In a robot joint this hub carries the motor's rotor and turns the gear's cam, at 1,333 rpm and up to 1.1 Nm. Distances run back from its front face.

- Cam: 24 mm locating bore, 1 mm deep, and four M2 screws on a 19.5 mm circle.
- Grease seal for a 31 mm shaft, from 1.8 to 4.3 mm. It is fitted from behind, over the rotor, and its free lip measures 30.3 mm.
- Rotor: 22 mm bore, 30 mm outside, bonded on from 9 to 25 mm.
- Rear ball bearing: 15 × 24 × 5 mm, from 26.4 to 31.4 mm, clamped by an M15 × 0.5 nut 2.3 mm thick.
- A fixed-length tube of 10 mm passes through the middle. It carries a 12.5 mm magnet inside the hub's last 3.3 mm, whose field must not be disturbed.
- Cam, seal and bearing must run true to each other.

The joints take 1,200 hubs a year.

The magnet turns inside the hub's rear end, and ordinary steel there would draw off its field. So the hub is stainless 303, which is practically non-magnetic and turns well. It is turned and threaded first; then the seats for cam, seal and bearing are ground in one set-up, so they run true.

From the seal's land the diameters step down toward the back, and everything but the cam goes on from there. The seal's land is 31 mm, so that the lip still passes over the 30 mm rotor. A 1 mm chamfer leads the lip up.

The rotor sits on 16 mm of length. At 1.1 Nm the bond bears 1,100 / (π × 22 × 16 × 11) = 0.09 MPa, so it needs no key. A shoulder of 17.4 mm takes the rear bearing, and the nut's thread follows behind.

The 13 mm bore leaves 0.25 mm around the magnet and 1 mm of wall under the bearing. The front has four M2 threads, 4 mm deep, for the cam.

The model, in build123d:

```python
"""Large rotor hub. Its front face lies at z = -3, and its back points to -z."""

import math
from build123d import *

SLIP = 0.02  # on the radius of a small pilot or a bonded seat
FINE = 0.005
PITCH = {2: 0.4, 2.5: 0.45, 3: 0.5, 4: 0.7, 5: 0.8, 6: 1}
SHIM_SEAT, SHIM_T = -7.3, 0.9
LAND_R = 15.5
GEAR_BACK = -4
WEB_FRONT = 16
STATOR_FRONT = -8.6
ROTOR_BORE = 11
HUB_R, HUB_BORE, HUB_FACE, CAM_BOLT_R = 12, 6.5, -3, 9.75
REAR_BORE = 7.5
REAR_W = 5
CAM_SEAT = 7.5
MAGNET_GAP = 1.5
CARRIER_WALL = 2.5
POST_H = 4


class Actuator:
    """The sizes of one actuator: those given, and those that follow from them."""

    def __init__(self, name, skin, half, gear, cup, bolt, bolt_r, race, race_w, hub_bolt, hub_bolt_r, plate, stack, stator, radial, windows, rated, peak, speed):
        vars(self).update({k: v for k, v in locals().items() if k != "self"})
        self.seat, self.collar = skin - 4, skin - 1.8
        self.head = skin - 2
        self.bore, self.nose = gear + 0.3, gear + 1.5
        self.race_top = WEB_FRONT + race_w + 1.5
        self.front = self.race_top + plate
        self.stator_back = STATOR_FRONT - stator
        self.motor_mid = STATOR_FRONT - stator / 2
        self.back = self.stator_back - 1 - CARRIER_WALL
        self.rear_bearing = self.back + 0.5
        self.shaft_end = self.back - 1.8
        self.board = self.back - POST_H
        self.magnet = self.board + MAGNET_GAP
        self.cup_dowel, self.flange_dowel = 2 * hub_bolt + 2, 2 * hub_bolt


LARGE = Actuator("Large", skin=46, half=14, gear=35, cup=25.4, bolt=3, bolt_r=31, race=21, race_w=12, hub_bolt=4, hub_bolt_r=14, plate=4, stack=14, stator=22.8, radial=8, windows=24, rated=32, peak=74, speed=80)


def polar(r, angle):
    return r * math.cos(math.radians(angle)), r * math.sin(math.radians(angle))


def around(count, start=0):
    return [start + 360 * k / count for k in range(count)]


def on_face(r, z, angles, back=False):
    """Places on a bolt circle; their z points out of the face."""
    return [Pos(*polar(r, a), z) * Rot(180 * back, 0, 0) for a in angles]


def half_section(*points):
    """The sketch of a turned piece: (r, z), or (r, z, chamfer)."""
    out = []
    for k, p in enumerate(points):
        here = Vector(*p[:2])
        out += [here + (Vector(*points[j % len(points)][:2]) - here).normalized() * p[2] for j in (k - 1, k + 1)] if len(p) > 2 else [here]
    return Plane.XZ * Face(Wire.make_polygon(out))


def bore(places, *profile):
    """Cuts a turned hole of (r, z) at each place."""
    tool = Solid.revolve(half_section((0, profile[0][1]), *profile, *([(0, profile[-1][1])] if profile[-1][0] else [])), 360, Axis.Z)
    add([at * tool for at in places], mode=Mode.SUBTRACT)


def tapped(places, d, depth):
    """A blind thread, with the core hole two pitches deeper and the drill's point."""
    core, floor = (d - PITCH[d]) / 2, depth + 2 * PITCH[d]
    bore(places, (d / 2, 0), (d / 2, -depth), (core, -depth), (core, -floor), (0, -floor - 0.6 * core))


def hub_seats(s, spare=0):
    """Radius, start and end of the ground seats for the rear bearing, the seal's lip and the cam."""
    return [(REAR_BORE - FINE + spare, s.rear_bearing + 1, s.rear_bearing + REAR_W), (LAND_R + spare, SHIM_SEAT - SHIM_T, GEAR_BACK - 0.3), (HUB_R - FINE + spare, GEAR_BACK - 0.3, HUB_FACE)]


def hub_section(s, spare=0):
    (journal, start, shoulder), (land, low, high), (pilot, _, _) = hub_seats(s, spare)
    stop, heel, thread = s.motor_mid + s.stack / 2 + 1, s.motor_mid - s.stack / 2 - 1, REAR_BORE - SLIP
    return half_section((HUB_BORE, s.shaft_end), (thread, s.shaft_end, 0.3), (thread, start), (journal, start + 0.3), (journal, shoulder), (REAR_BORE + 1.2, shoulder), (REAR_BORE + 1.2, heel),
                        (ROTOR_BORE - SLIP, heel, 0.4), (ROTOR_BORE - SLIP, stop), (HUB_R, stop), (HUB_R, low), (land, low, 1 + spare), (land, high), (pilot, high), (pilot, HUB_FACE, 0.3 + spare),
                        (CAM_SEAT - 0.6, HUB_FACE), (CAM_SEAT - 0.6, heel + 2), (HUB_BORE, heel + 2))


s = LARGE

with BuildPart() as hub:
    revolve(hub_section(s), Axis.Z)
    tapped(on_face(CAM_BOLT_R, HUB_FACE, around(4)), 2, 4)

result = hub.part
```
